- Function: joins a switch's position pointer to the hollow shaft that turns it. The pointer must not be able to slip or be fitted a few degrees out.
- Shaft end: bronze, 35 mm across, with two flats 31 mm apart, in front of a shoulder. A round nut of stainless steel, 52 mm outside, clamps the hub on that shoulder.
- Pointer: carried by an aluminium post, 20 mm wide and 10 mm deep radially, which stands on the hub's front face with its centre 47 mm from the axis. The joint is permanent.
- Room, measured from the shoulder: a fixed housing 2 mm behind it, a moving link 6 mm in front.
- Motion: 56°, thrown over by a spring with the contacts.
- Weather: outdoors, -25 to +40 °C, very heavy pollution.
- Yearly need: 500.

An indicator that slips would lie about the contacts, so the hub is keyed by form. Its hole is 35.2 mm with two flats 31.2 mm apart. It fits the shaft in only two positions, half a turn apart, and a wrong one is seen at once.

Round the hole lies a disc of 52 mm, the size of the nut, so that the nut bears on metal over its whole face. From it a tongue, 26 mm wide, reaches 57 mm from the axis and carries the post. That leaves 3 mm on either side of the post and 5 mm beyond it for the weld.

The sheet is 4 mm thick. In the 6 mm before the link this leaves 2 mm, so the tongue can swing behind it.

Aluminium keeps the thrown mass low and welds to the aluminium post. 5052 stands the weather by itself, but not bare against the bronze shaft and the stainless nut: with wet dirt between them the aluminium corrodes, and the flats that key the hub work loose. So the welded pointer is painted, with the hole and both clamped faces masked: the hole has only 0.1 mm to spare on each side, and paint under the nut would creep and let it slacken. The hub is then set on the shaft in jointing compound that fills the hole and covers both clamped faces out to the paint. The piece is flat, so the laser cuts outline and hole in one go, and 500 a year need no tool.

The part in CadQuery (millimetres):

```python
"""Pointer hub."""

import cadquery as cq

QUILL_END = 35
QUILL_AF = 31
POINTER_W = 26
POINTER_HUB = 52
POINTER_HUB_T = 4
POST_R = 47
POST_T = 10


def flatted_hole(d, flats, depth):
    """For a shaft's end with two flats."""
    return (
        cq.Workplane("XY")
        .circle(d / 2 + 0.1)
        .extrude(depth)
        .intersect(cq.Workplane("XY").rect(flats + 0.2, 2 * d).extrude(depth))
    )


pointer = (
    cq.Workplane("XY")
    .center(0, -(POST_R + POST_T) / 2)
    .rect(POINTER_W, POST_R + POST_T)
    .extrude(POINTER_HUB_T)
    .edges("|Z")
    .fillet(3)
)

# Painted once welded, but for the hole and both clamped faces; these are set in jointing compound
result = (
    cq.Workplane("XY")
    .circle(POINTER_HUB / 2)
    .extrude(POINTER_HUB_T)
    .union(pointer)
    .cut(flatted_hole(QUILL_END, QUILL_AF, POINTER_HUB_T))
)
```
